A servo motor's rotor shaft is also its output: it carries 14.7 Nm peak at up to 6000 rpm, with 686 N radially at its tip and 196 N of thrust toward the motor. All positions are from the mounting face: the 24 h6 end runs from 5 to 45 mm ahead with an 8 x 7 x 32 key and M8 end thread, and a 30 mm oil seal runs from 2 mm ahead to 4 mm behind. Behind the face come the locating bearing, 30 x 16 mm, from 7 to 23 mm, a 26 mm bore rotor core with two 4 x 4 x 45 keys from 34.65 to 84 mm, with a 3 mm ring at each end, a floating bearing, 20 x 12 mm, from 99 to 111 mm, and an encoder on a 1:10 cone, 9 mm across at 128.5 mm and 11 mm long, held by an M4 screw.

Bending at the 24 mm shoulder is 686 N x 40 mm over a section modulus of 1357 mm³, or 20 MPa, and much the same at the keyways. C45 has ample strength for that, and its surface can be hardened where the seal runs. The shaft is turned from bar, one end at a time against a centre, and ground on its seats and cone.

One collar, 36 mm across, sets the order of everything else. Diameters fall away from it in both directions, so the front bearing goes on from the output end, and the rings, core and rear bearing from the other. The collar stops the front bearing on one side. A circlip in a groove 28.6 mm across holds it on the other and so takes the inward thrust.

Grinding reliefs 0.25 mm deep at the bearing shoulders let the rings seat squarely. The 24 mm shoulder has a 1 mm radius instead, which eases the stress where the overhanging end begins.

The two rotor keyways lie opposite each other, so they don't unbalance the rotor.

The model, in CadQuery:

```python
"""Shaft. Its origin is in its rear end, with z toward the output, so the mounting face lies at z = 139.5.

The heights below are the motor's, from the end of the encoder cover; SHAFT_Z is taken off them as the shaft is drawn.
"""

from math import radians, tan
import cadquery as cq

COVER_LEN = 35
PLATE_LEN = 9
REAR_LEN = 32.5
FRAME_LEN = 58.5
FRONT_LEN = 30
PLATE_Z = COVER_LEN
REAR_Z = PLATE_Z + PLATE_LEN
FRAME_Z = REAR_Z + REAR_LEN
FRONT_Z = FRAME_Z + FRAME_LEN
FACE_Z = FRONT_Z + FRONT_LEN  # the mounting face
LEAD_IN = 0.5
DRILL_POINT = 140
TAP_DRILL = {2.5: 2.05, 3: 2.5, 4: 3.3, 5: 4.2, 8: 6.8}
PILOT_H = 4.2
CORE_GAP = 0.3  # between the rear bracket's pilot and the stator core, which lies level with the rotor core
SHEET_T = 0.35
SHEETS = 141
STACK = SHEETS * SHEET_T
STACK_Z = FRAME_Z + PILOT_H + CORE_GAP
STACK_MID = STACK_Z + STACK / 2
ROTOR_KEY_ANGLES = (270, 90)  # keys and keyways lie opposite each other, so the rotor is in balance as drawn
CORE_SEAT_D = 26
ROTOR_KEY = (4, 4, 45, 2.5)  # DIN 6885 A: width, height, length, depth in the shaft
BALANCE_T = 3
FRONT_BEARING = (30, 62, 16)  # 6206, the locating bearing
FRONT_BEARING_Z = FACE_Z - 23
REAR_BEARING = (20, 42, 12)  # 6004, floats
REAR_BEARING_Z = 54
JOURNAL_GRIP = 0.01  # k5
CIRCLIP = (28.6, 1.5, 1.6)  # DIN 471 30: groove diameter, thickness, groove width
SHAFT_D = 23.99  # 24 h6
SHAFT_TIP = FACE_Z + 45
SHOULDER_Z = SHAFT_TIP - 40
SHOULDER_R = 1
TRACK_D = 29.95  # the seal's track, 30 h9
OUTPUT_KEY = (8, 7, 32, 4)  # DIN 6885 A
OUTPUT_KEY_Z = SHAFT_TIP - 20
KEY_GRIP = 0.03  # all three keyways are P9
TIP_THREAD = (8, 16, 21)  # size, tapped, drilled
TIP_CENTRE = 10
STUB_CENTRE = 5
COLLAR_D = 36
COLLAR_Z = STACK_Z + STACK + BALANCE_T
NECK_D = 16
NECK_Z = 36.5
STUB_D = 9  # the encoder's standard cone, 9 mm at 1:10
STUB_TAPER = 0.1
STUB_LEN = 11
STUB_TIP_D = STUB_D - STUB_TAPER * STUB_LEN
SHAFT_Z = NECK_Z - STUB_LEN  # rear end
STUB_THREAD = (4, 9, 12)
UNDERCUT = (2, 0.25)  # width and depth of the grinding reliefs


def section(points):
    """Half section of a round shape, from (diameter, z) points."""
    return cq.Workplane("XZ").polyline([(d / 2, z) for d, z in points]).close()


def tapped(size, thread, drill, centre):
    """A blind tapped hole with a 60 degree centre, going down from the origin."""
    core = TAP_DRILL[size]
    sink = (centre - size) / 2 / tan(radians(30))
    return section([(0, 0), (centre, 0), (size, -sink), (size, -thread), (core, -thread), (core, -drill),
                    (0, -drill - point(core))]).revolve(360, (0, 0, 0), (0, 1, 0))


def point(d):
    """Length of a drill's point."""
    return d / 2 / tan(radians(DRILL_POINT / 2))


def rims(body, places):
    """The round edges of the shaft at (diameter, z) places."""
    return body.edges("%CIRCLE").filter(
        lambda e: any(abs(e.radius() - d / 2) < 1e-3 and abs(e.Center().z - (z - SHAFT_Z)) < 1e-3 for d, z in places))


FRONT_JOURNAL_D = FRONT_BEARING[0] + JOURNAL_GRIP
REAR_JOURNAL_D = REAR_BEARING[0] + JOURNAL_GRIP
CIRCLIP_Z = FRONT_BEARING_Z + FRONT_BEARING[2]
REAR_SHOULDER_Z = REAR_BEARING_Z + REAR_BEARING[2]
SHAFT_STEPS = [(NECK_D, NECK_Z, REAR_BEARING_Z - LEAD_IN), (REAR_JOURNAL_D, REAR_BEARING_Z - LEAD_IN, REAR_SHOULDER_Z),
               (CORE_SEAT_D, REAR_SHOULDER_Z, COLLAR_Z), (COLLAR_D, COLLAR_Z, FRONT_BEARING_Z), (FRONT_JOURNAL_D, FRONT_BEARING_Z, CIRCLIP_Z),
               (TRACK_D, CIRCLIP_Z, SHOULDER_Z), (SHAFT_D, SHOULDER_Z, SHAFT_TIP)]
SHAFT_GROOVES = [(REAR_JOURNAL_D - 2 * UNDERCUT[1], REAR_SHOULDER_Z - UNDERCUT[0], UNDERCUT[0]), (CORE_SEAT_D - 2 * UNDERCUT[1], COLLAR_Z - 0.8, 0.8),
                 (FRONT_JOURNAL_D - 2 * UNDERCUT[1], FRONT_BEARING_Z, UNDERCUT[0]), (CIRCLIP[0], CIRCLIP_Z, CIRCLIP[2])]
SHAFT_CHAMFERS = [(STUB_TIP_D, SHAFT_Z)] + [(d, z0) for d, z0, z1 in SHAFT_STEPS[:4]] + [(d, z1) for d, z0, z1 in (SHAFT_STEPS[3], *SHAFT_STEPS[5:])]

shaft = section([(0, 0), (STUB_TIP_D, 0), (STUB_D, STUB_LEN), *((d, z - SHAFT_Z) for d, *ends in SHAFT_STEPS for z in ends),
                 (0, SHAFT_TIP - SHAFT_Z)]).revolve(360, (0, 0, 0), (0, 1, 0))
shaft = rims(shaft, SHAFT_CHAMFERS).chamfer(LEAD_IN)
shaft = rims(shaft, [(SHAFT_D, SHOULDER_Z)]).fillet(SHOULDER_R)

for d, z, width in SHAFT_GROOVES:
    shaft = shaft.cut(cq.Workplane("XY", origin=(0, 0, z - SHAFT_Z)).circle(d / 2 + 1).circle(d / 2).extrude(width))

for (width, _, length, depth), d, z, angle in ((OUTPUT_KEY, SHAFT_D, OUTPUT_KEY_Z, 90), *((ROTOR_KEY, CORE_SEAT_D, STACK_MID, a) for a in ROTOR_KEY_ANGLES)):
    keyway = (
        cq.Workplane(cq.Plane(origin=(d / 2 - depth, 0, z - SHAFT_Z), xDir=(0, 0, 1), normal=(1, 0, 0)))
        .slot2D(length - KEY_GRIP, width - KEY_GRIP)
        .extrude(depth)
        .rotate((0, 0, 0), (0, 0, 1), angle)
    )
    shaft = shaft.cut(keyway)

shaft = shaft.cut(tapped(*TIP_THREAD, TIP_CENTRE).translate((0, 0, SHAFT_TIP - SHAFT_Z)))
shaft = shaft.cut(tapped(*STUB_THREAD, STUB_CENTRE).rotate((0, 0, 0), (1, 0, 0), 180))

result = shaft
```
